In our battery tray each cell's minus end has to be pressed and wired to the plus end of the cell beside it. I'd like one piece to do both, three per car, 60,000 a year.

The datum is the end wall's inner face, on the axis of the pressed cell. The neighbour's axis is 15.7 mm away, and there a brass eyelet with a 3 mm shank and a 6 mm head clamps you to the wall. The divider between the bays is open only next to the wall, 1.2 mm deep, and at all three places only from 1.3 to 4.7 mm to one side of the line between the axes. Each bay is 14.8 mm wide. The longest cell stops 3.7 mm from the wall, and shorter ones may leave a millimetre more. Current is 0.3 A, with 1.1 A at a start. Bare contact must stay good indoors for years.

One length of 0.6 mm spring steel wire, nickel plated, makes the whole path, so there is no joint between spring and link.

It starts with a three-quarter loop, 3.2 mm inside, which slips over the eyelet's shank and stays under its head. From there the wire runs straight to the coil, touching loop and coil on the same side. Halfway it is 3.2 mm off the line of the axes, well inside the divider's opening.

The coil has five turns and narrows from 9.4 to 7.2 mm outside, so it stands on a broad base. It is 10.3 mm tall when free. Even stacked straight it needs 6 x 0.6 = 3.6 mm, so the longest cell still fits. The first and last turns are wound almost closed, with gaps of 0.2 and 0.3 mm, and shut under about 1 N. That leaves 3 working turns with a mean diameter of 7.9, and a rate of 79,000 x 0.6⁴ / (8 x 7.9³ x 3) = 0.87 N/mm. The longest cell pushes the coil in by 6.6 mm, 0.5 of it in the end turns, and so is pressed with at least 0.87 x 6.1 = 5.3 N, and more as the wider turns close. One a millimetre shorter gets 0.87 x 5.1 = 4.4 N.

The model, in CadQuery:

```python
"""Link spring. One wire: a loop for the neighbouring bay's eyelet, a straight link, and the conical coil.

The origin is on the pressed cell's axis, +x toward the neighbour's, +z toward the cell.
z = 0 is the middle of the wire in loop and link, 0.3 mm off the wall's inner face.
"""

import math
import cadquery as cq

BAY_PITCH = 15.7
WIRE_D, LOOP_R, LOOP_ANGLE = 0.6, 1.9, 270
COILS = [(4.4, 0), (4.4, 1.6), (4.3, 2.4), (4.2, 2.8), (4.0, 2.8), (3.9, 2.8), (3.7, 2.8), (3.6, 2.4), (3.4, 1.2), (3.3, 0.6)]  # radius and pitch of each half turn


def polar(radius, degrees):
    return (radius * math.cos(math.radians(degrees)), radius * math.sin(math.radians(degrees)))


LINK_ANGLE = 90 - math.degrees(math.asin((COILS[0][0] - LOOP_R) / BAY_PITCH))


def loop_point(degrees):
    x, y = polar(LOOP_R, degrees)
    return (BAY_PITCH + x, y)


def coil_points(start, angle, half_turns):
    """Half turns of (radius, pitch) from start, which lies at that angle from the first one's centre."""
    points, here = [], cq.Vector(*start)
    for radius, pitch in half_turns:
        centre = here - cq.Vector(*polar(radius, angle))
        points += [centre + cq.Vector(*polar(radius, angle + 30 * k), pitch * k / 12) for k in range(6)]
        angle += 180
        here = centre + cq.Vector(*polar(radius, angle), pitch / 2)
    return [*points, here]


loop_start = LINK_ANGLE - LOOP_ANGLE
link_end = polar(COILS[0][0], LINK_ANGLE)
coil_end_angle = LINK_ANGLE + 180 * len(COILS)

path = (
    cq.Workplane("XY")
    .moveTo(*loop_point(loop_start))
    .threePointArc(loop_point(LINK_ANGLE - LOOP_ANGLE / 2), loop_point(LINK_ANGLE))
    .lineTo(*link_end)
    .spline(
        coil_points(link_end, LINK_ANGLE, COILS)[1:],
        tangents=[cq.Vector(*polar(1, LINK_ANGLE + 90)), cq.Vector(*polar(1, coil_end_angle + 90))],
        scale=False,
        includeCurrent=True,
    )
)

spring = (
    cq.Workplane(
        cq.Plane(
            origin=(*loop_point(loop_start), 0),
            xDir=(0, 0, 1),
            normal=(*polar(1, loop_start + 90), 0),
        )
    )
    .circle(WIRE_D / 2)
    .sweep(path, transition="transformed")
)

result = spring
```
